An aluminium piston slides in an aluminium barrel and must never touch it. Two of these carry it, so 1,200 are needed a year.

- Piston: 38.8 mm outside, with grooves 10 mm wide and 37 mm in diameter at the bottom.
- Barrel: 40 mm bore to H8.
- A fixed key, 5 mm wide, runs the whole length of the bore and stands 3 mm into it.
- Load: up to about 77 N sideways on one groove, from a 20 N side load at the rod's tip.
- Speed up to 250 mm/s, greased.
- The piston is one piece, so the part must get over its outside.
- It enters the bore through a tapered mouth.

Acetal slides well on greased aluminium, and at 77 / (40 x 9.8) = 0.2 MPa it is lightly loaded.

The band is turned as a ring, 37 mm inside and 39.92 mm outside. The 0.08 mm of play in the bore is small, so the piston can tilt very little, yet the band doesn't bind. Its width of 9.8 mm leaves 0.2 mm in the groove.

One cut, 7 mm wide, does two jobs. It clears the key by 1 mm on each side, and it lets the ring spring open over the piston and close in its groove with no fastener. The outer edges are chamfered 0.3 mm to follow the barrel's taper.

The part in build123d (millimetres):

```python
"""Folded wear band."""

from math import atan, degrees, sqrt
from types import SimpleNamespace as Sizes
from build123d import *

MOTOR_100 = Sizes(
    watts=100, grams=(330, 120), screw_long=12, frame=48, corner=2, flange=5, length=68, cap=56, flat=30, core=47, bolt_circle=57,  # wider than a 40 frame, which its housing also takes
    pilot=30, pilot_high=2.5, shaft=8, shaft_long=25, key=None,  # pilot and shaft of the standard 100 W servo face
    nozzle=10, nozzle_long=6.5, cable=4.5,
    power=Sizes(wide=20, long=13, high=10, corner=2, x=0, z=-42, ear_at=0, ear_long=7, nozzle_at=5.5, screw=12),
    encoder=Sizes(wide=16, long=7, high=12, corner=1, x=-8, ear_at=0, ear_long=7, nozzle_at=5.5, screw=12))
MOTOR_400 = Sizes(
    watts=400, grams=(850, 300), screw_long=20, frame=60, corner=3, flange=7, length=96, cap=78, flat=38, core=62, bolt_circle=70,
    pilot=50, pilot_high=3, shaft=14, shaft_long=30, key=(5, 14, 3),  # 60 frame servo face, DIN 6885 key
    nozzle=12, nozzle_long=5, cable=6,
    power=Sizes(wide=26, long=20, high=13, corner=3, x=0, z=-60, ear_at=4, ear_long=12, nozzle_at=10, screw=12),
    encoder=Sizes(wide=22, long=11, high=17, corner=1, x=-10, ear_at=0, ear_long=7, nozzle_at=11.5, screw=16))
SMALL_BUMPER, MIDDLE_BUMPER, LARGE_BUMPER = (21, 14), (26, 21), (33, 26)  # seat and bore
INLINE = Sizes(
    name="Inline", motor=MOTOR_100, stroke=200, thrust=420, side_load=10,
    width=44, corner=3.5, length=310, slot_at=7.5, groove_at=15,
    bolt_square=32.5,
    front=15, boss=32, boss_high=8, rear=33, rod=20, stand_out=20, key_angle=180, key_screws=2,
    tip_thread=10, tip_deep=20,  # female M10x1.25, the rod thread size of ISO 15552 size 32
    bore=32, rod_bore=14, rod_thread=18, tip_stub=16,
    screw=12, lead=4, nut=22, journal=8, drive_end=6, drive_long=8.5,
    bearing=(8, 22, 7), bearing_name="708A", bearing_front=-0.5, shoulder=18.5, collar=5, collars=1,
    locknut=(16, 14, 6.5), thread_out=0.5, gland_thread=26, seal=18, bush=(23, 20), wiper=26,
    magnet_seat=25, stop=(13, 11), rear_bumper=SMALL_BUMPER, front_bumper=MIDDLE_BUMPER)
FOLDED = Sizes(
    name="Folded", motor=MOTOR_400, stroke=300, thrust=1200, side_load=20,
    width=52, corner=4, length=410, slot_at=8.5, groove_at=17.5,
    bolt_square=38,
    front=18, boss=40, boss_high=10, rear=35, rod=25, stand_out=25, key_angle=270, key_screws=3,
    tip_thread=12, tip_deep=22,  # female M12x1.25, the rod thread size of ISO 15552 size 40
    bore=40, rod_bore=18, rod_thread=22, tip_stub=20,
    screw=16, lead=5, nut=28, journal=12, drive_end=10, drive_long=19,
    bearing=(12, 32, 10), bearing_name="7201B", bearing_front=-10, shoulder=27, collar=7, collars=2,
    locknut=(22, 19, 8), thread_out=1, gland_thread=36, seal=24, bush=(28, 25), wiper=32,
    magnet_seat=32, stop=(17, 14), rear_bumper=MIDDLE_BUMPER, front_bumper=LARGE_BUMPER)
INLINE_AT, INLINE_YAW = (110, -128), 3.5
EDGE = 0.3
RUN_PLAY = 0.2
LOCKNUT_NOSE = 1
SPIGOT = 8
MOUTH_STEP = 1
KEY_HIGH = 5
KEY_SUNK = 2
KEY_SCREW_IN = 12
GREASE_AT = 20
BUMPER, BUMPER_SUNK, SPARE = 4, 2, 5
RECESS_DEEP = 2
PISTON = 80
BAND_WIDE = 10
BAND_THICK = 1.5
BAND_GAP = 7
BAND_PLAY = 0.08  # in the sized bore: the rear band bears before the rod can cock in its bush
ROD_PILOT = 14
ROD_THREAD_LONG = 24
TIP_HEAD = 1.5
RING_IN = 30
RING_LONG = 10
NECK_LONG = 20
MOUNT_FLANGE = 10
CENTRES = 67.5
PISTON_AT = SPIGOT + BUMPER - BUMPER_SUNK + SPARE
ROD_AT = PISTON_AT + PISTON - ROD_PILOT - ROD_THREAD_LONG
HOUSING_LONG = RECESS_DEEP + NECK_LONG + MOUNT_FLANGE


def corners(wide, high=None, y=0):
    """Four places on a rectangle."""
    return [(i * wide / 2, y + j * (high or wide) / 2) for i, j in ((1, 1), (-1, 1), (-1, -1), (1, -1))]


for s in (INLINE, FOLDED):
    s.bolts = corners(s.bolt_square)
    s.motor.bolts = corners(s.motor.bolt_circle / sqrt(2))
    s.motor.encoder.z = s.motor.encoder.long / 2 - s.motor.length
    s.motor.plugs = {"power": s.motor.power, "encoder": s.motor.encoder}
    s.mouth = s.bore + MOUTH_STEP
    s.key_back = s.bore / 2 + KEY_SUNK
    s.key_face = s.key_back - KEY_HIGH
    s.key_holes = [KEY_SCREW_IN + k * (s.length - 2 * KEY_SCREW_IN) / (s.key_screws - 1) for k in range(s.key_screws)]
    s.nose = s.front + s.boss_high
    s.tip_at = s.length + s.nose + s.stand_out
    s.rod_long = s.tip_at - TIP_HEAD - ROD_AT
    s.band_root = s.bore - 2 * BAND_THICK
    s.port_at = PISTON_AT + GREASE_AT + s.stroke / 2
    s.bearing_back = s.bearing_front - 2 * s.bearing[2]
    s.locknut_at = s.bearing_back - (s.collars - 1) * s.collar - s.locknut[2]
    s.locknut_body = s.locknut[2] - LOCKNUT_NOSE
    s.drive_shoulder = s.locknut_at - s.thread_out
    s.screw_end = s.drive_shoulder - s.drive_long
    s.ring_at = s.length - RING_IN
    s.stop_at = s.ring_at + RING_LONG + RUN_PLAY
    s.grub_at = s.locknut_at + s.locknut_body / 2
HOUSING_AT = RECESS_DEEP - INLINE.rear - HOUSING_LONG


def boss(d, z0, z1, at=((0, 0),), mode=Mode.ADD):
    """A round step from z0 to z1, at each place."""
    with Locations(*[(x, y, (z0 + z1) / 2) for x, y in at]):
        Cylinder(d / 2, abs(z1 - z0), mode=mode)


def bore(d, z0, z1, at=((0, 0),)):
    boss(d, z0, z1, at, Mode.SUBTRACT)


def slab(x0, x1, y0, y1, z0, z1, mode=Mode.ADD):
    with Locations(((x0 + x1) / 2, (y0 + y1) / 2, (z0 + z1) / 2)):
        Box(abs(x1 - x0), abs(y1 - y0), abs(z1 - z0), mode=mode)


def rims(piece, *spots):
    """The round edges with these (diameter, z)."""
    circles = piece.edges().filter_by(GeomType.CIRCLE)
    return [e for e in circles if any(abs(2 * e.radius - d) < 1e-3 and abs(e.arc_center.Z - z) < 1e-3 and abs(e.normal().Z) > 0.99 for d, z in spots)]


INLINE_SPAN = INLINE.length + INLINE.front + INLINE.rear + NECK_LONG
INLINE_SLOPE = (MOTOR_100.frame - INLINE.width) / 2 / INLINE_SPAN
INLINE.frame = (Pos(*INLINE_AT, INLINE.width / 2 + INLINE_SLOPE * (INLINE.length + INLINE.front))
                * Rot(0, 0, INLINE_YAW) * Rot(0, degrees(atan(INLINE_SLOPE)), 0) * Plane.YZ.location)
FOLDED.frame = Pos(0, 0, FOLDED.width / 2) * Plane.YZ.location
INLINE.motor_at = INLINE.frame * Pos(0, 0, HOUSING_AT)
FOLDED.motor_at = FOLDED.frame * Pos(0, CENTRES, -FOLDED.rear) * Rot(0, 180, 0)
F = FOLDED
s = F

with BuildPart() as band:
    boss(s.bore - BAND_PLAY, 0.1, BAND_WIDE - 0.1)
    bore(s.band_root, 0, BAND_WIDE)
    chamfer(rims(band, (s.bore - BAND_PLAY, 0.1), (s.bore - BAND_PLAY, BAND_WIDE - 0.1)), EDGE)
    slab(0, s.bore, -BAND_GAP / 2, BAND_GAP / 2, 0, BAND_WIDE, Mode.SUBTRACT)  # split at the key

result = band.part
```
